The wearer of an arm support reads its force setting from marks on a lever. A carriage slides along the lever, and this part shows where it stands.

- Datum: the carriage's axis, at the lever's outer face.
- The carriage's boss is 10 mm wide. Its lower end is a half round about the datum, and it runs 11 mm up the lever from there.
- The boss's free edge lies 1.1 to 3.5 mm above the lever. A turning flange lies above it and a pin head 0.8 mm high below.
- The marks are lines across the lever, 7 to 11 mm forward of the datum.
- It must be easy to see in poor light, with gloves on and a visor up.
- No load but a brush of the hand. -20 to 40 °C.
- 800 a year.

Colour and a clear point are all that this part has to offer, so it is laser-cut from blue acrylic sheet and needs no tool.

The sheet is 1.5 mm thick. Set in the middle of the boss's 2.4 mm edge, it keeps 0.45 mm from the turning flange and 0.75 mm from the pin head.

The body is a U with arms about 2 mm wide, open up the lever. It slips round the half-round end of the boss with 0.05 mm of play and is glued there. The boss's straight flanks keep it from turning.

The point is 6 mm wide where it leaves the body and reaches nearly 13 mm forward of the datum, past the ends of the marks. Its tip is rounded by 0.8 mm so that it does not chip or catch a glove. One drawback remains: at an exact setting the point covers the mark that it stands on, and the wearer reads it by the marks left visible.

CAD program (build123d, mm):

```python
"""Pointer. x runs up the lever and -z forward, over the marks. The origin is on the carriage's axis in the middle
of the sheet, 2.3 mm above the lever's outer face."""

from math import radians, sin, tan
from build123d import *

BOSS_D = 10
BOSS_END = 11


def facing_up(face):
    return face if face.normal_at().Z > 0 else -face


def outline(*corners):
    """A closed face; a corner is (x, y) or (x, y, radius)."""
    corners = [tuple(c) for c in corners]
    points, ends, edges = [Vector(c[:2]) for c in corners], [], []
    for k, (corner, point) in enumerate(zip(corners, points)):
        back, ahead = (points[k - 1] - point).normalized(), (points[(k + 1) % len(points)] - point).normalized()
        radius, half = corner[2] if len(corner) > 2 else 0, radians(back.get_angle(ahead) / 2)
        ends.append((point + back * (radius / tan(half)), point + ahead * (radius / tan(half))))
        if radius:
            crown = point + (back + ahead).normalized() * (radius / sin(half) - radius)
            edges.append(Edge.make_three_point_arc(ends[-1][0], crown, ends[-1][1]))
    edges += [Edge.make_line(a[1], b[0]) for a, b in zip(ends, ends[1:] + ends[:1]) if (a[1] - b[0]).length > 1e-6]
    return facing_up(Face(Wire(edges)))


def symmetric(*corners):
    """A closed face from its half above the x axis."""
    return outline(*corners, *[(c[0], -c[1], *c[2:]) for c in corners[::-1] if c[1]])


def carriage_boss(play=0):
    r = BOSS_D / 2 + play
    return symmetric((-r, r, r), (BOSS_END, r, 2.7))


POINTER_T = 1.5

with BuildPart() as pointer:
    with BuildSketch(Plane.XZ):
        add(symmetric((-BOSS_D / 2 - 2, BOSS_D / 2 + 2, BOSS_D / 2 + 2), (5, BOSS_D / 2 + 2, 1)))
        add(outline((-6, 0), (0, -14, 0.8), (6, 0)))
        add(carriage_boss(play=0.05), mode=Mode.SUBTRACT)
    extrude(amount=POINTER_T / 2, both=True)

result = pointer.part
```
